Where a 6 mm cable leaves a motor's wall, this cover must press a rubber bush so that it seals against splashes and grips the jacket; each motor has two such exits, which makes 10,000 covers a year. The wall is flat at z = 0 with a 7.5 mm hole on the axis and M3 threads 10 mm to either side, and the smaller of the two seats offers 28 x 17 mm; the bush stands 4 mm out of the wall when free and is 9.8 mm in diameter.

The bush has to be squeezed by a fixed amount, however hard the screws are tightened. So the cover seats on the wall itself, and its pocket is 3.5 mm deep for a 4 mm bush: 12 % of squeeze. The pocket's 10.2 mm mouth leaves the rubber little room to spread, which pushes it onto the jacket.

Round that pocket stands a turret, 13.8 mm across and 6.5 mm high. Its 6.5 mm bore steadies the cable beyond the bush, and its outer edge is rounded. The bore's own mouth has a 1 mm radius, because a cable that turns aside there would chafe on a sharp edge of glass-filled plastic; 2 mm of straight bore remain behind it. The base is 27 mm long and 3 mm thick, with a 3.4 mm hole in each ear.

It is moulded in glass-filled, flame-retardant PA6, which stays stiff under the screw heads on a warm motor. The mould parts on the seat. The outer walls and the pocket taper away from it by 1.5°, the holes run straight through, and the bore's rounded mouth opens toward the outer plate, which forms it, so the cover needs only two plates and no slide.

The part in CadQuery (millimetres):

```python
"""Lead cover. z = 0 seats on the motor; the turret squeezes the bush round the lead."""

import cadquery as cq

EDGE = 0.4
DRAFT = 1.5
M3_CLEAR = 3.4
COVER_L = 27
COVER_W = 14
COVER_T = 3
COVER_R = 4
COVER_PITCH = 20
TURRET_D, TURRET_H, TURRET_BORE, BUSH_ROOM_D, BUSH_ROOM_L = 13.8, 6.5, 6.5, 10.2, 3.5
MOUTH_R = 1  # of the bore, where the cable turns aside

COVER_SPOTS = [(-COVER_PITCH / 2, 0), (COVER_PITCH / 2, 0)]


def drafted_round(d, z, height, draft):
    """A boss or cored hole of diameter d at z, which narrows over its height."""
    return cq.Workplane("XY", origin=(0, 0, z)).circle(d / 2).extrude(height, taper=draft)


outline = cq.Sketch().rect(COVER_L, COVER_W + EDGE).vertices().fillet(COVER_R)

cover = (
    cq.Workplane("XY")
    .placeSketch(outline)
    .extrude(COVER_T, taper=DRAFT)
    .union(drafted_round(TURRET_D, COVER_T, TURRET_H - COVER_T, DRAFT))
    .faces(">Z")
    .edges()
    .fillet(1.5)
    .cut(drafted_round(BUSH_ROOM_D, 0, BUSH_ROOM_L, DRAFT))
)
cover = cover.faces("<Z").workplane(origin=(0, 0, 0)).hole(TURRET_BORE)
cover = cover.faces(">Z").edges(cq.selectors.RadiusNthSelector(0)).fillet(MOUTH_R)
cover = cover.faces("<Z").workplane(origin=(0, 0, 0)).pushPoints(COVER_SPOTS).hole(M3_CLEAR)

result = cover
```
